Design the ring that holds the magnets of a small outrunner motor and closes their magnetic circuit. It hangs from the rotor's cap. Heights are from the motor's mounting face.

The cap offers a spigot of 34.23 mm h6, from 23.3 up to a flat shoulder at 25.5. Fourteen arc magnets, each 5.8 wide, 15 long and 0.85 g, are bonded inside the ring from 8 to 23, with their backs on a diameter of 34.16. They send about 1.2 T across the air gap. Below, the fixed base ends at height 4.

It turns at 14,000 rpm, outdoors, in cooling air that carries dust and damp. The stator is 0.3 mm from the magnets, so the bore must run true. Each rotor is balanced after assembly by adding a little putty, which needs a place inside the ring. Quantity: 4,000 a year.

Half of each magnet's flux turns along the wall to its neighbour, and that sets the thickness. With a 1.65 mm wall, 20 mm high, it is 1.2 T × 2.9 × 15 / (1.65 × 20) ≈ 1.6 T, which mild steel carries without saturating. S235 is magnetic, cheap and easy to turn. Paint keeps rust off the outside. The bore and the top face are masked, since a coat would fill the magnets' 0.02 mm bond and spoil the press. The steel left bare round the magnets gets a thin varnish before the rotor is balanced.

The bore is 34.2 H6, which leaves 0.02 for the magnets' bond. The ring presses on the spigot by 0.03 at most, but with the widest bore and the smallest spigot it is 0.002 loose, so the spigot also gets retaining compound. A 0.3 mm chamfer at the top leads it onto the cap. The outside comes to 37.5.

It reaches from 25.5 down to 5.5. That is 1.5 clear of the base, and the 2.5 mm lip under the magnets takes the putty. Spinning presses the magnets outward against the steel, so the bond only has to keep them from sliding round or along it.

It is turned and bored from tube in one chucking, and its wall therefore runs true.

The part in build123d (millimetres):

```python
"""Rotor flux ring."""

from build123d import *

BELL_D, RING_BORE, RING_Z, RING_H = 37.5, 34.2, 5.5, 20  # the ring's wall carries half a magnet's flux under 1.7 T
LEAD_IN = 0.3


def turned(profile):
    """The section of a round piece from (diameter, z) corners."""
    with BuildSketch(Plane.XZ) as section:
        Polygon(*[(d / 2, z) for d, z in profile], align=None)
    return section.sketch


top = RING_Z + RING_H
with BuildPart() as ring:
    revolve(turned([(RING_BORE, RING_Z), (BELL_D - 2 * LEAD_IN, RING_Z), (BELL_D, RING_Z + LEAD_IN), (BELL_D, top), (RING_BORE + 2 * LEAD_IN, top), (RING_BORE, top - LEAD_IN)]), Axis.Z)

result = ring.part
```
